Guides the retracting shaft at the idle end of a conveyor roller. It stands still while the roller turns round it. Datum: the outer face of the roller's bearing; positions run into the roller.

- Shaft: hexagon 11.1 mm across flats, 12 over rounded corners, sliding 17 mm by hand against a spring.
- A clip on the shaft, 16 mm across, stops against this part's inner end at 12.
- Bearing: bore 17 mm, 0 to 10, inner ring 21.2 mm outside. This part must be held in it both ways, also against a blow on its outer end.
- Turning end cap: hole 17.5 mm, outer face at -4. Inside, from -1.5 to the bearing, it is recessed to about 26 mm across. The cap must not touch the frame rail.
- The rail loads the shaft with up to 300 N, up to 5 mm outside this part.
- Dusty surroundings; no relubrication.
- 20,000 a year.

An internal hexagon 18 mm long is slow to cut but comes straight out of a press, so I sinter the bush in steel. The pores hold oil, which serves the sliding shaft for life.

The hexagon is 11.25 mm across flats, 0.15 mm free. Its corners are rounded to 2 mm radius, which still clears the shaft's corners, by about 0.07 mm at the closest, and leaves about 1.9 mm of wall under the circlip groove.

The outside is ground to 17.005 mm for the bearing. A 20 mm flange, 2 mm thick, rests on the inner ring from inside and gives the shaft's clip its stop. It stays below the ring's 21.2 mm, so it can't rub on the turning part. On the other side a circlip passes a blow on the end into the bearing. Its groove can't be pressed, so it is turned.

The outer end stands 2 mm beyond the cap and meets the rail first.

The model, in build123d:

```python
"""Hex bush. z points into the roller; the bearing's outer face, the brief's datum, is at z = 1."""

from collections import namedtuple
from build123d import *

SEAT_PRESS = 0.005
Bearing = namedtuple("Bearing", "name bore d width ring")
IDLE_BEARING = Bearing("double-row angular ball bearing 3903-2RS C3", 17, 30, 10, 21.2)  # two rows take the stub shaft's moment
Clip = namedtuple("Clip", "groove d t slot mouth")
BUSH_CLIP = Clip(16.2, 20.8, 1, 1.1, 2)
BEARING_AT = 1
HEX_AF = 11.1
BOSS_OUT = 5
HEX_ROUND = 0.5
BUSH_FLANGE_D = 20
BUSH_FLANGE_T = 2
BUSH_PLAY = 0.15
BUSH_ROUND = 2
BUSH_FLANGE_AT = BEARING_AT + IDLE_BEARING.width
CLIP_AT = BUSH_FLANGE_AT + BUSH_FLANGE_T


def half_section(*corners):
    """The face to revolve about z: corners (r, z), or (r, z, fillet)."""
    with BuildSketch() as section:
        with BuildLine():
            Polyline([c[:2] for c in corners], close=True)
        make_face()
        for r, z, radius in (c for c in corners if len(c) == 3):
            fillet(section.vertices().sort_by_distance((r, z, 0))[0], radius)
    return Plane.XZ * section.sketch


def annulus(d, bore, z=0):
    with BuildSketch(Plane.XY.offset(z)) as ring:
        Circle(d / 2)
        Circle(bore / 2, mode=Mode.SUBTRACT)
    return ring.sketch


def hexagon(across, corner=HEX_ROUND):
    with BuildSketch() as outline:
        RegularPolygon(across / 2, 6, major_radius=False)
        fillet(outline.vertices(), corner)
    return outline.sketch


r = (IDLE_BEARING.bore + SEAT_PRESS) / 2
with BuildPart() as bush:
    revolve(half_section(
        (0, -BOSS_OUT), (r, -BOSS_OUT), (r, BUSH_FLANGE_AT), (BUSH_FLANGE_D / 2, BUSH_FLANGE_AT), (BUSH_FLANGE_D / 2, CLIP_AT), (0, CLIP_AT)))
    with BuildSketch(Plane.XY.offset(-BOSS_OUT)):
        add(hexagon(HEX_AF + BUSH_PLAY, BUSH_ROUND))
    extrude(amount=BOSS_OUT + CLIP_AT, mode=Mode.SUBTRACT)
    extrude(annulus(BUSH_CLIP.d, BUSH_CLIP.groove, BEARING_AT), -BUSH_CLIP.slot, mode=Mode.SUBTRACT)

result = bush.part
```
